Track rollers hang between two steel walls, and something on each wall has to carry the end of the roller's fixed shaft. That is your part: 1,200 a year.

Datum is the roller's axis. The wall's lower edge lies 13 mm below it. The shaft ends in a 32 mm sleeve that stops 1 mm short of the wall, with a shim of the same diameter in the gap. The roller's end face is 10 mm from the wall. An M12 bolt through a 12.5 mm hole in the wall holds the shaft endwise, but it mustn't carry the roller's load. At the front roller, each wall also has a 12 mm wide slot, centred 24 mm behind the axis and running 23 mm up from the lower edge.

On a kerb, the ground pushes each shaft end upward with 3.5 kN. Rollers are changed from below, with the walls in place, in mud and often by feel.

The load pushes up and the roller comes in from below, so a horseshoe with its opening downward suits both: the closed crown takes the force, and the shaft drops out once its bolt is gone.

It is laser-cut from 6 mm S235 and welded flat on the wall, 4 mm clear of the roller. The seat is 32.4 mm wide for the 32 mm sleeve. That lets the shaft rise 0.2 mm before it bears, while the bolt has 0.25 mm in a 12.5 mm hole. The saddle would take the load first by only 0.05 mm, and laser and weld can't hold its place that closely: the bolt could end up carrying the roller. So the wall's designer is asked for 13.5 mm bolt holes, which this saddle relies on. The bolt then has 0.75 mm, which leaves 0.55 mm for errors in the saddle's place.

The sleeve reaches 5 mm into it, which gives 3,500 / (32 × 5) = 22 MPa. About 10 mm of metal surrounds the seat. The legs end flush with the wall's lower edge, and their last 5 mm flare by 2 mm a side to lead the sleeve in by feel. The profile needs no machining after the laser.

At the front roller, the leg on the slot's side has no wall behind its outer edge and can't be welded there. The weld runs round the crown and down the other leg instead: at least 80 mm with a 3 mm throat, which gives 3,500 / (80 × 3) = 15 MPa.

The part in build123d (millimetres):

```python
"""Roller saddle. The origin is on the roller's axis; +x points up, and z runs from the roller's side to the wall."""

from build123d import *

WHEEL_Z = 168
BELT_IN_R = 136
ROLLER_D = 120
ROLLER_Z = WHEEL_Z - BELT_IN_R + ROLLER_D / 2
ROLLER_SPACER_D = 32
SADDLE_T, SADDLE_WALL, SADDLE_PLAY = 6, 10, 0.4  # saddles locate the wheels' spacers and carry their load
CHANNEL_Z = (79, 262)


def outline(points, plane=Plane.XY):
    """A closed outline; a third number rounds that corner."""
    with BuildSketch() as sketch:
        Polygon(*[p[:2] for p in points], align=None)
        for p in points:
            if len(p) > 2:
                fillet(sketch.vertices().sort_by_distance((*p[:2], 0))[0], p[2])
    face = sketch.sketch.face()
    return plane * (face if face.normal_at().Z > 0 else -face)


d = ROLLER_SPACER_D
legs = ROLLER_Z - CHANNEL_Z[0]

slot, r = (d + SADDLE_PLAY) / 2, d / 2 + SADDLE_WALL
with BuildPart() as part:
    with BuildSketch():
        add(outline([(-legs, -r), (r, -r, r - 6), (r, r, r - 6), (-legs, r)]))
        Circle(slot, mode=Mode.SUBTRACT)
        add(outline([(0, -slot), (0, slot), (5 - legs, slot), (-legs, slot + 2), (-legs, -slot - 2), (5 - legs, -slot)]), mode=Mode.SUBTRACT)
    extrude(amount=SADDLE_T)

result = part.part
```
